A film peeler is a flat plastic shell, open on one side, with a gear and a lever inside. It needs a closure that also keeps those two in place. Positions are (x, y) in the plane of the shell's rim, in mm.

- Rim: corners at (-42, 5), (25, 5), (44, 25), (44, 45) and (-42, 45), rounded to 4.
- Two bosses level with the rim, at (-35.5, 11.5) and (37, 38), have pilot holes for 2.2 mm tapping screws with heads 1.8 high.
- A steel lever swings about the first boss, 0.15 below the rim. A plastic gear turns 0.3 below it.
- Film is laid sideways into a nip at x = -42.5, which must stay open.
- Peelers stand side by side at 14 mm pitch, and the shell takes 11.2 of that.
- No lubrication. 1,200 a year.

Thickness comes first. The pitch leaves 14 - 11.2 = 2.8 mm beside the shell, and the screw heads take 1.8. A 0.8 mm sheet fits, with 0.2 mm to the next peeler.

The lever and the gear can both rub on the underside, and nobody will oil them. Acetal slides well on steel, and the plastic gear only brushes it lightly, so the sheet itself is the thrust face and no washers are needed.

The outline follows the rim, with the same 4 mm corners, so no edge stands out to catch film or fingers. It ends at x = -42, half a millimetre short of the nip, and film can still be laid in from the side. Two 2.4 mm holes take the screws. A flat part with two holes needs no mould, so it is laser-cut from white sheet.

CAD program (build123d, mm):

```python
"""Peeler lid."""

from build123d import *

RIGHT = (1, 0, 0)
BACK = (0, 1, 0)
UP = (0, 0, 1)
CUT = Mode.SUBTRACT
FROM_BASE = (Align.CENTER, Align.CENTER, Align.MIN)
CLEAR = {2: 2.4, 3: 3.4, 4: 4.5, 5: 5.5, 6: 6.6}  # clearance holes
PEELER_OUTLINE, PEELER_R = [(-42, 5), (25, 5), (44, 25), (44, 45), (-42, 45)], 4
PEELER_LID_T = 0.8
LEVER_PIVOT = (-35.5, 11.5)
PEELER_SCREWS = [LEVER_PIVOT, (37, 38)]


def pose(point, way=UP, x_way=None):
    """A place whose z points along way."""
    return Plane(point, x_dir=x_way or (BACK if abs(way[0]) > 0.9 else RIGHT if not way[0] else BACK), z_dir=way).location


def rod(d, low, high, mode=Mode.ADD):
    """A cylinder on the z axis."""
    with Locations((0, 0, low)):
        Cylinder(d / 2, high - low, align=FROM_BASE, mode=mode)


def holes(face, points, d, depth, sink=0):
    """Holes into the face that looks along face; sink is the diameter of a 90 degree countersink or lead-in."""
    with Locations(*[pose(p, face) for p in points]):
        rod(d, -depth, 0, CUT)
        if sink:
            Cone(d / 2, sink / 2, (sink - d) / 2, align=(Align.CENTER, Align.CENTER, Align.MAX), mode=CUT)


def peeler_outline(inset):
    with BuildSketch() as outline:
        Polygon(*PEELER_OUTLINE, align=None)
        fillet(outline.vertices(), PEELER_R)
        if inset:
            offset(amount=-inset)
    return outline.sketch


with BuildPart() as lid:
    extrude(peeler_outline(0), PEELER_LID_T)
    holes(UP, [(*p, PEELER_LID_T) for p in PEELER_SCREWS], CLEAR[2], PEELER_LID_T)

result = lid.part
```
